Earrings and brooches lie loose in three open bays of a jewellery tray, and each bay needs a soft floor that doesn't scratch them or let them rattle. A bay is 33.9 × 91 mm between wooden walls, with square corners, and 15 mm deep above a flat plywood floor; at least 13 mm of that depth should remain. The lining goes in after the tray is glued up, so a little squeezed-out glue may sit in the corners. With three to a box, 4,500 are needed a year.

Felt is soft enough for stones and plated metal, and its cut edge doesn't fray, so it needs no hem. At 1 mm thick it leaves 14 mm of the bay's depth. Red sets off the jewellery.

The piece is 33.4 × 90.5 mm, half a millimetre under the bay each way. It drops in flat and doesn't ruck up against the walls, and the gap of about 0.25 mm all round is too small to trap an earring post. Corners of 1 mm radius keep clear of squeezed-out glue and suit the bent blade of a steel-rule die.

Such a die is cheap enough for 4,500 pieces a year and cuts every one alike. The felt is glued to the plywood over its whole underside, so a hooked earring doesn't lift it.

The part in CadQuery (millimetres):

```python
"""Tray lining."""

import cadquery as cq

LENGTH, DEPTH, WALL = 190.5, 119, 8
INSIDE_L, INSIDE_D = LENGTH - 2 * WALL, DEPTH - 2 * WALL
LINER_T = 6
TRAY_T = 5
TRAY_PLAY = 1
BAYS = 4
FELT_T, FELT_R, FELT_PLAY = 1, 1, 0.5
WELL_L = INSIDE_L - 2 * LINER_T
TRAY_L, TRAY_W = WELL_L - 2 * TRAY_PLAY, INSIDE_D - 2 * TRAY_PLAY
BAY_PITCH = (TRAY_L - TRAY_T) / BAYS
BAY_L, BAY_W = BAY_PITCH - TRAY_T, TRAY_W - 2 * TRAY_T
length = BAY_L - FELT_PLAY
width = BAY_W - FELT_PLAY
thickness = FELT_T
radius = FELT_R

result = (
    cq.Workplane("XY")
    .rect(length, width)
    .extrude(thickness)
    .edges("|Z")
    .fillet(radius)
)
```
